The flight electronics of a one-seat aircraft sit on the cockpit floor to the pilot's left, where rain, a stray foot or a dropped phone could reach them. Design their cover; 12 a year are needed.

The electronics stand on a tray 420 mm long and 160 mm wide, on rubber mounts, so it moves a little. Its top is 18 mm above the floor, and the tallest cables arch to 82 mm above the floor. Cables leave at both ends of the tray, and the units need some air. The tray's middle is 380 mm from the cockpit's centre line, the seat's side 252 mm, and the round cockpit wall has a radius of 654 mm. The cover has to come off for service with simple tools.

The cover needs a closed top and sides, and open ends for cables and air. That is a hat section: one laser-cut sheet with four bends, cheap at this number. I use 1.5 mm 5052, which folds well without cracking.

Inside it is 173 mm wide, so the tray has 6.5 mm on each side to move on its rubber mounts. At 98 mm high it has 96.5 mm inside and clears the tallest cables by about 14 mm. The length is 460 mm, so the roof overhangs the tray by 20 mm at each end and drips fall clear.

The flanges are 20 mm wide. Four 5.5 mm holes in them, 320 mm apart along the cover and 200 mm across it, take M5 screws from above into clinch nuts in the floor, all in reach without moving the seat. They sit 70 mm in from the ends, away from the cables' way out.

The part in CadQuery (millimetres):

```python
"""Hood. Keeps rain, feet and dropped things off the avionics; cables and air pass at its ends.
Drawn about the tray's middle, with x forward and z = 0 on the cockpit floor."""

import cadquery as cq

SHEET_T = 1.5
CLEAR = {3: 3.4, 4: 4.5, 5: 5.5, 6: 6.6, 8: 9, 10: 11}
TRAY_AT = (0, 380)
HOOD, HOOD_LIP = (460, 176, 98), 20


def corners(x, y):
    return [(x, y), (-x, y), (-x, -y), (x, -y)]


def along_x(body, points):
    """The edges along x that pass through the given (y, z) points, on both sides of the middle."""
    return body.edges("|X").filter(
        lambda e: any(abs(abs(e.Center().y) - y) < 0.01 and abs(e.Center().z - z) < 0.01 for y, z in points)
    )


HOOD_SCREWS = [(TRAY_AT[0] + x, TRAY_AT[1] + y) for x, y in corners(HOOD[0] / 2 - 70, HOOD[1] / 2 + HOOD_LIP - 8)]


def hat(width, height, lip, t):
    """The outline of a hat section of sheet t thick that stands on z = 0."""
    y = width / 2
    half = [(y - t, height - t), (y - t, 0), (y + lip, 0), (y + lip, t), (y, t), (y, height)]
    return half + [(-a, b) for a, b in reversed(half)]


HOOD_HOLES = [(x - TRAY_AT[0], y - TRAY_AT[1], CLEAR[5]) for x, y in HOOD_SCREWS]

hood = cq.Workplane("YZ").polyline(hat(*HOOD[1:], HOOD_LIP, SHEET_T)).close().extrude(HOOD[0] / 2, both=True)

# bent at an inside radius of the sheet's thickness
side, top = HOOD[1] / 2, HOOD[2]
hood = along_x(hood, [(side, SHEET_T), (side - SHEET_T, top - SHEET_T)]).fillet(SHEET_T)
hood = along_x(hood, [(side - SHEET_T, 0), (side, top)]).fillet(2 * SHEET_T)

for x, y, d in HOOD_HOLES:
    hood = hood.cut(cq.Workplane("XY").center(x, y).circle(d / 2).extrude(SHEET_T))

result = hood
```
